- Closes the inner end of a drone's folding arm and carries the sprung ball that holds the arm open.
- Datum: the arm's pivot, measured inward along the arm's axis.
- Arm tube: 12 mm bore, ending 57 mm from the pivot. The end is bonded in.
- Bought ball plunger: 8.05 mm body, 7.9 mm long behind an 8.5 × 1.1 mm collar, for pressing into an 8 H7 hole. Its ball stands 1.9 mm proud of the collar and must reach 66 mm from the pivot.
- Plates lie 9 mm above and below the axis. On folding, the end swings out sideways from between them, and comes back on opening.
- Open, its side rests on a stop face 8.7 mm behind the axis.
- The rotor lifts the arm with 9.5 N, 199 mm out.
- 200 a year.

If the rotor's lift rocks the arm in its pivot, this end must meet a plate and hold it. About 60 mm from the pivot the force is 9.5 × 199 / 60 = 32 N, which is little for PA12.

The head is a plain round, 17.4 mm across. It clears each plate by 0.3 mm, so it turns freely yet limits the rocking, and its radius of 8.7 mm meets the stop face. The round side also leads it back between the plates when the arm is opened. With the plunger on the axis, the piece can be bonded in at any angle of roll.

The head is 6 mm long, which puts the ball's tip at 57 + 6 + 1.1 + 1.9 = 66 mm. An 8 mm spigot of 11.75 mm diameter leaves 0.12 mm all round for adhesive.

Powder printing makes 200 a year without tooling, but not to H7. The plunger's hole is therefore reamed afterwards, straight through. Printed at its finished 8 mm, it would leave the reamer nothing to cut, and a print that strays by 0.2 mm could be too wide to grip the 8.05 mm body. So the hole is modelled and printed at 7.6 mm: even 0.2 mm too wide, it still leaves 0.2 mm on the diameter to ream.

The part in build123d (millimetres):

```python
"""Arm end. Plugs the tube's inner end, z = 0, and carries the ball plunger. It is round, and runs 0.3 mm clear of each plate."""

from build123d import *

ARM_D = 14
ARM_WALL = 1
ARM_BORE = ARM_D - 2 * ARM_WALL
END_D, END_L, END_SPIGOT, END_PLAY = 17.4, 6, 8, 0.25  # the plug in the tube's inner end
PLUNGER_D = 8
REAM_STOCK = 0.4  # on the diameter of the printed hole
ON_FLOOR = (Align.CENTER, Align.CENTER, Align.MIN)
HANGING = (Align.CENTER, Align.CENTER, Align.MAX)

with BuildPart() as part:
    Cylinder(END_D / 2, END_L, align=ON_FLOOR)
    Cylinder((ARM_BORE - END_PLAY) / 2, END_SPIGOT, align=HANGING)
    for rim, lead_in in ((-1, 1), (0, 0.5)):
        chamfer(part.edges().filter_by(GeomType.CIRCLE).sort_by(Axis.Z)[rim], lead_in)
    Hole((PLUNGER_D - REAM_STOCK) / 2)  # as printed; then reamed through to 8 H7

result = part.part
```
